We need the left-hand upright of a welded press frame that leans back 8 degrees; 12 a year. Heights run up the lean and depths forward from the upright's rear face.

- It stands on a foot 120 mm wide with a level top, which meets the rear face at height 121.
- An upper beam, 200 deep and 120 high, butts against its inner side with its top at 1,720. A 6 mm cap closes the upright flush with that.
- A 10 mm drive plate lies on the rear face. Its 11 mm holes are 25 outward of the upright's centre line, at heights 990, 1,330 and 1,675.
- A 2 mm cover lies on the front, with 6.6 mm holes 13 outward, at 125, 615, 1,105 and 1,595.

It carries up to 9 kN down and 1 kN m in the frame's plane, indoors. Both plates must come off without reaching inside.

The foot and the beam settle the outline: 120 wide and 200 deep, so that the welds run flush. Rectangular hollow section in S235 is sold in that size, welds well and needs only sawing.

Stress doesn't choose the wall. With 10 mm the area is 5,700 mm², and the section modulus is 215,000 mm³ in the frame's plane and 289,000 mm³ from front to back. The lean sets the top 220 mm behind the lower end, so 9 kN there adds up to 2 kN m from front to back. With the 1 kN m in the frame's plane, that gives at most about 13 MPa, and S235 yields at 235. The threads choose it. Both plates must come off from outside, so their screws are tapped straight into the wall, and 10 mm gives an M10 screw one diameter of thread. Three M10 holes go in the rear face and four M6 in the front.

The lower end is sawn 8 degrees off square, so the post sits flat on the level foot. It runs from height 121 at the rear and 93 at the front. The top is square at 1,714, which leaves 6 mm for the cap.

The part in CadQuery (millimetres):

```python
"""Drive post. x runs outward from the frame's middle, so the post's centre line lies at x = 875; y and z are the brief's depths and heights."""

import math
import cadquery as cq

TILT, LIFT = 8, 40  # the portal leans back; its lower edge stands clear of the floor
HALF, HEIGHT, DEPTH = 935, 1720, 200
TUBE, WALL = 120, 10  # beams and posts are 200 x 120 tube
FOOT_X = HALF - TUBE / 2
CAP_T = 6
FOOT_H = 160
POST_COVER_SCREWS = [(888, z) for z in (125, 615, HEIGHT - 615, HEIGHT - 125)]
DRIVE_UPPER_Z = 45
DRIVE_POST_BOLTS = [(900, z) for z in (990, 1330, HEIGHT - DRIVE_UPPER_Z)]


def tube(at, w, h, wall, length):
    """Rectangular hollow section, corner radius twice the wall."""
    plane = cq.Workplane("XY", origin=at)
    outer = plane.rect(w, h).extrude(length).edges("|Z").fillet(2 * wall)
    inner = plane.rect(w - 2 * wall, h - 2 * wall).extrude(length).edges("|Z").fillet(wall)
    return outer.cut(inner)


def post_tube(x):
    """The post stands on the foot's level top."""
    tilt = math.radians(TILT)
    below = cq.Workplane(
        cq.Plane(
            origin=(x, 0, (FOOT_H - LIFT) / math.cos(tilt)),
            xDir=(1, 0, 0),
            normal=(0, -math.sin(tilt), -math.cos(tilt)),
        )
    ).rect(2 * TUBE, 3 * DEPTH).extrude(DEPTH)
    return tube((x, DEPTH / 2, 0), TUBE, DEPTH, WALL, HEIGHT - CAP_T).cut(below)


bolt_holes = cq.Workplane("XZ").pushPoints(DRIVE_POST_BOLTS).circle(10 / 2).extrude(-WALL)
screw_holes = (
    cq.Workplane("XZ", origin=(0, DEPTH, 0))
    .pushPoints(POST_COVER_SCREWS)
    .circle(6 / 2)
    .extrude(WALL)
)

post = post_tube(FOOT_X).cut(bolt_holes).cut(screw_holes)

result = post
```
